- Closes a robot vacuum's fan housing and connects it to the removable dirt bin.
- Datum: fan axis at the motor's face, z toward the bin, y up.
- Housing rim at z 19: a spiral growing from 24.5 to 29.6 in radius, outlet toward +x, threads at (−22, 21), (−23.5, −18.5), (22, −18).
- The impeller's inlet ring, 24 across, turns up to z 20.3.
- Bin wall: at z 40.3 on the axis, leaning 0.7°, with a 24 hole. A foam ring, 32 outside, 24 inside and 4 thick, goes between.
- The connection passes an arch 35 wide and 18 high above the axis.
- With the bin out, a 12 mm test finger must not reach the impeller.
- Suction about 1 kPa; fine dust. Quantity: 50,000 a year.

The cover is a 2 mm plate in the housing's spiral outline, with a neck 31.6 across that fits the 35 mm arch. It is moulded in ABS; 1 kPa loads it very little.

The neck ends at z 37.5, which leaves 2.8 for the 4 mm foam and squeezes it by about 30%. Its end leans 0.7° with the bin's wall; a square end would press the foam harder on one side.

The bore is 25 at the plate. The impeller's 24 mm ring reaches 1.3 into it with 0.5 of gap, so little air leaks back from the housing to the inlet.

A cross of 1.4 mm ribs stands in the neck's mouth. Each opening passes a ball of 9.4 at most, so a 12 mm finger stops there, well short of the impeller. The mould's core runs up the bore to the cross, and no slide is needed.

The model, in OpenSCAD:

```openscad
// Fan cover. The neck's end leans with the bin's wall, so that the gasket is squeezed evenly; a cross in its mouth keeps fingers out.

$fn = 96;

WALL = 2;
DRAFT = 0.7;
COVE = 1;
SCROLL_DEPTH = 19;
FAN_NECK = 16.5;
NECK_D = 31.6;
EYE_D = 21;
VOLUTE = [22.5, 22.8, 23.7, 26.5, 27.6];
TONGUE = 9;
SCROLL_SCREWS = [[-22, 21], [-23.5, -18.5], [22, -18]];

face = SCROLL_DEPTH + WALL;
eps = 0.01;

function polar(r, angle) = r * [cos(angle), sin(angle)];

// Centre of the circle through three points.
function centre(a, b, c) =
    let (u = b - a, v = c - a)
    a + [v.y * (u * u) - u.y * (v * v), u.x * (v * v) - v.x * (u * u)] / (2 * cross(u, v));

// Clockwise arc from a through b up to, but without, c.
function arc(a, b, c, steps = 48) =
    let (
        m = centre(a, b, c),
        from = atan2(a.y - m.y, a.x - m.x),
        to = atan2(c.y - m.y, c.x - m.x),
        sweep = (from - to + 360) % 360
    )
    [for (i = [0 : steps - 1]) m + polar(norm(a - m), from - sweep * i / steps)];

module bar(a, b, width) {
    hull()
        for (at = [a, b])
            translate(at) circle(d = width);
}

// Three arcs that grow from the tongue to the outlet.
module volute(more = 0, mouth = 34) {
    r = [for (v = VOLUTE) v + more];
    tongue = TONGUE - more;
    start = [sqrt(r[0] * r[0] - tongue * tongue), tongue];
    polygon(concat(
        arc(start, polar(r[1], -20), [0, -r[2]]),
        arc([0, -r[2]], polar((r[2] + r[3]) / 2, -135), [-r[3], 0]),
        arc([-r[3], 0], polar((r[3] + r[4]) / 2, 135), [0, r[4]]),
        [[0, r[4]], [mouth, r[4]], [mouth, tongue]]
    ));
}

module scroll_lugs() {
    for (at = SCROLL_SCREWS)
        bar(at, 0.8 * at, 5.4);
}

// The drafted neck, with a cove at its foot.
module neck() {
    h = FAN_NECK + 1;
    cove_r = NECK_D / 2 - COVE * tan(DRAFT) + COVE / cos(DRAFT);
    steps = 16;
    rotate_extrude()
        polygon(concat(
            [[0, face - WALL / 2], [cove_r, face - WALL / 2]],
            [for (i = [0 : steps])
                [cove_r, face + COVE] + polar(COVE, 270 - (90 - DRAFT) * i / steps)],
            [[NECK_D / 2 - h * tan(DRAFT), face + h], [0, face + h]]
        ));
}

module eye() {
    r = (EYE_D + 4) / 2;
    h = WALL + FAN_NECK + 1;
    translate([0, 0, SCROLL_DEPTH - eps])
        cylinder(
            h = h + 2 * eps,
            r1 = r + eps * tan(DRAFT),
            r2 = r - (h + eps) * tan(DRAFT)
        );
}

// Two crossed bars that narrow downwards.
module finger_guard(length = EYE_D + 6, width = 1.4, h = 4.5, draft = 1) {
    less = 2 * h * tan(draft);
    translate([0, 0, face + FAN_NECK + 0.5])
        mirror([0, 0, 1])
            for (angle = [0, 90])
                rotate(angle)
                    linear_extrude(height = h, scale = [1 - less / length, 1 - less / width])
                        square([length, width], center = true);
}

difference() {
    union() {
        difference() {
            union() {
                translate([0, 0, SCROLL_DEPTH])
                    linear_extrude(height = WALL) {
                        volute(1.8);
                        scroll_lugs();
                    }
                neck();
            }
            eye();
        }
        finger_guard();
    }

    // the neck's leaning end
    translate([0, 0, face + FAN_NECK])
        rotate([-DRAFT, 0, 0])
            cylinder(h = 2, d = 34);

    for (at = SCROLL_SCREWS)
        translate([at.x, at.y, SCROLL_DEPTH - eps])
            cylinder(h = WALL + 2 * eps, d = 2.4);
}
```
